Please design the forward of two hold-downs for a robot's battery. The robot travels by van between hires, so take a 5 g jolt: the pack weighs 3.6 kg, and this part's half comes to about 90 N upward.

Datum: the seat for its feet, on the pack's centreline. The pack is 112 mm wide and its top is 92 mm above the seat. A foam strip, 104 mm long, 30 wide and 3 thick, goes between pack and hold-down and should be squeezed to 2 mm. M4 threads lie under the seat, 68 mm to each side. Other units begin 76 mm from the centreline, and an electronics tray covers everything at 98 mm. It is fitted from above with the pack in place. Indoor use; 300 a year.

The foam sets the height: 92 mm of pack plus 2 mm of squeezed strip gives a clear 94 mm. With 2 mm sheet the top is at 96, which leaves 2 mm under the tray.

It is a plain hat in DC01 steel, laser-cut, bent four times and zinc plated. At 300 a year that needs no tooling. The width is 30 mm, to match the foam. The clear span is 114 mm, 1 mm more than the pack on each side, so it slides down without scraping the pack.

Under the jolt, the top works as a beam: 90 N × 114 / 8 = 1.28 N·m on a 30 x 2 section of 20 mm³, or 64 MPa. DC01 bears that without yielding.

The feet reach 75 mm from the middle, 1 mm short of the next units. Their holes are 5 mm for M4 screws, because the four bends between them shift the pitch a little.

The part in OpenSCAD (millimetres):

```openscad
// Front strap.

$fn = 96;

WIDE_CLEAR = 5;  // M4, where a bend or a weld lies between the holes
SHELL_Z = 21;
BASE_T = 8;
BASE_TOP = SHELL_Z + BASE_T;
TRAY_T = 2;
BATTERY_SIZE = [206, 112, 90];
PAD_T = 3;
PAD_SQUEEZE = 1;
BATTERY_Z = BASE_TOP + TRAY_T + PAD_T - PAD_SQUEEZE;
BATTERY_GAP = 1;
STRAP_Z = BATTERY_Z + BATTERY_SIZE[2] + PAD_T - PAD_SQUEEZE;
STRAP_W = 30;
STRAP_SCREW_Y = 68;
STRAP_EAR = 7;
STRAP_END_Y = STRAP_SCREW_Y + STRAP_EAR;
foot = BASE_TOP + TRAY_T;  // height of the strap's seat above the floor
eps = 0.1;

// The area with its outer and inner corners rounded.
module rounded(radius) {
    offset(r = -radius) offset(delta = radius)
        offset(r = radius) offset(delta = -radius)
            children();
}

// The area under the middle line of a hat, running on past the feet and below them.
module hat_middle(span, height, length, thickness) {
    margin = 10 * thickness;
    x = (span + thickness) / 2;
    end = length / 2 + margin;
    low = thickness / 2;
    top = height + thickness / 2;

    rounded(1.5 * thickness)  // the inner radius is one thickness
        polygon([
            [-end, -margin], [end, -margin], [end, low], [x, low],
            [x, top], [-x, top], [-x, low], [-end, low]
        ]);
}

// A hat on its two feet: clear span, clear height and length over the feet.
module hat_section(span, height, length, thickness) {
    intersection() {
        difference() {
            offset(delta = thickness / 2) hat_middle(span, height, length, thickness);
            offset(delta = -thickness / 2) hat_middle(span, height, length, thickness);
        }
        translate([-length / 2, -thickness])
            square([length, height + 3 * thickness]);
    }
}

difference() {
    rotate([90, 0, 90])
        linear_extrude(height = STRAP_W, center = true)
            hat_section(BATTERY_SIZE[1] + 2 * BATTERY_GAP, STRAP_Z - foot, 2 * STRAP_END_Y, TRAY_T);

    for (y = [-STRAP_SCREW_Y, STRAP_SCREW_Y])
        translate([0, y, -eps])
            cylinder(d = WIDE_CLEAR, h = TRAY_T + 2 * eps);
}
```
